Motor pinion for one wrist axis of an industrial robot. All lengths are from the motor's flange face.

- Motor shaft: 22 mm, shoulder at 5, end at 55, key 8 × 7 × 20 centred at 39, M8 thread in the end
- Mating gear: 57 teeth, module 2, 20°, centres 94 mm apart, face from 46 to 64
- The pinion goes in with its motor through an 88 mm hole, and on the way passes a 108 mm gear that shares the mating gear's axis.

Peak torque is 29 N m in both directions, at up to 3,000 rpm, in grease. We can't grind teeth after hardening. Quantity: 400 a year.

The centre distance and the 57-tooth gear leave 94 − 57 = 37 teeth. The tip diameter is then 78 mm. It passes the 88 mm hole, and clears the 108 mm gear by 94 − 39 − 54 = 1 mm as the motor slides in.

I choose 16MnCr5, turned, hobbed, broached and case-hardened. The bore is ground afterwards, but the teeth stay as hobbed. Each is cut 0.1 mm thin to leave room for distortion. At 29 N m the teeth carry about 780 N over 18 mm, some 57 MPa at the root, so hardening serves wear more than strength.

A 44 mm hub reaches back from the teeth to the shaft's shoulder. The 22 mm bore ends at 57, 2 mm past the shaft, so an end screw and washer clamp the pinion and not the shaft. A 32 mm recess takes the washer.

CAD program (CadQuery, mm):

```python
"""Bend pinion."""

import math
import cadquery as cq

KEY_WIDTH, KEY_HUB = 8, 3.3
EDGE = 0.5
MOTOR_SHAFT, MOTOR_REACH = 22, 55
MOTOR_SHOULDER = 5  # the shaft's shoulder, ahead of the flange
WRIST_MOTOR_X = 48
REAR_MODULE, REAR_TEETH, REAR_WIDTH = 2, 37, 18
PRESSURE, BACKLASH = 20, 0.1
GEAR_X = 94
PINION_END = MOTOR_REACH + 2
HUB_D, RECESS_D = 44, 32


def half_tooth(module, teeth, radius, backlash, pressure=20):
    """Half the angle that an involute tooth spans at a radius; backlash is taken off its thickness."""
    pitch, pressure = module * teeth / 2, math.radians(pressure)
    angle = math.acos(min(1, pitch * math.cos(pressure) / radius))
    return (math.pi * module / 2 - backlash) / (2 * pitch) + math.tan(pressure) - pressure - math.tan(angle) + angle


def polar(r, angle):
    return (r * math.cos(angle), r * math.sin(angle))


def tooth_gaps(module, teeth, z0, z1):
    """The ring of metal that the hob takes; a tooth stands on +x."""
    pitch = module * teeth / 2
    radii = [pitch + module * k for k in (-1.25, -0.6, 0, 0.55, 1.1)]
    halves = [half_tooth(module, teeth, r, BACKLASH, PRESSURE) for r in radii]
    step = 2 * math.pi / teeth
    near = [polar(r, a) for r, a in zip(radii, halves)]
    far = [polar(r, step - a) for r, a in zip(radii, halves)]
    gap = (
        cq.Workplane("XY", origin=(0, 0, z0))
        .moveTo(*near[0])
        .spline(near[1:], includeCurrent=True)
        .lineTo(*far[-1])
        .spline(far[-2::-1], includeCurrent=True)
        .close()
        .extrude(z1 - z0)
        .val()
    )
    return cq.Workplane("XY").polarArray(0, 0, 360, teeth).eachpoint(lambda loc: gap.moved(loc))


z0 = GEAR_X - WRIST_MOTOR_X
z1 = z0 + REAR_WIDTH
hub, rim = HUB_D / 2, REAR_MODULE * (REAR_TEETH + 2) / 2
bore, recess = MOTOR_SHAFT / 2, RECESS_D / 2

outside = [
    (hub - EDGE, MOTOR_SHOULDER),
    (hub, MOTOR_SHOULDER + EDGE),
    (hub, z0),
    (rim, z0),
    (rim, z1),
]
inside = [
    (bore + EDGE, MOTOR_SHOULDER),
    (bore, MOTOR_SHOULDER + EDGE),
    (bore, PINION_END - EDGE),
    (bore + EDGE, PINION_END),
    (recess, PINION_END),
    (recess, z1 - EDGE),
    (recess + EDGE, z1),
]
turned = (
    cq.Workplane("XZ")
    .polyline(outside + inside[::-1])
    .close()
    .revolve(360, (0, 0, 0), (0, 1, 0))
)

# Broached in the hub, on +x.
keyway = cq.Workplane("XY", origin=(0, 0, MOTOR_SHOULDER)).box(
    bore + KEY_HUB, KEY_WIDTH, PINION_END - MOTOR_SHOULDER, centered=(False, True, False)
)

result = turned.cut(tooth_gaps(REAR_MODULE, REAR_TEETH, z0, z1)).cut(keyway)
```
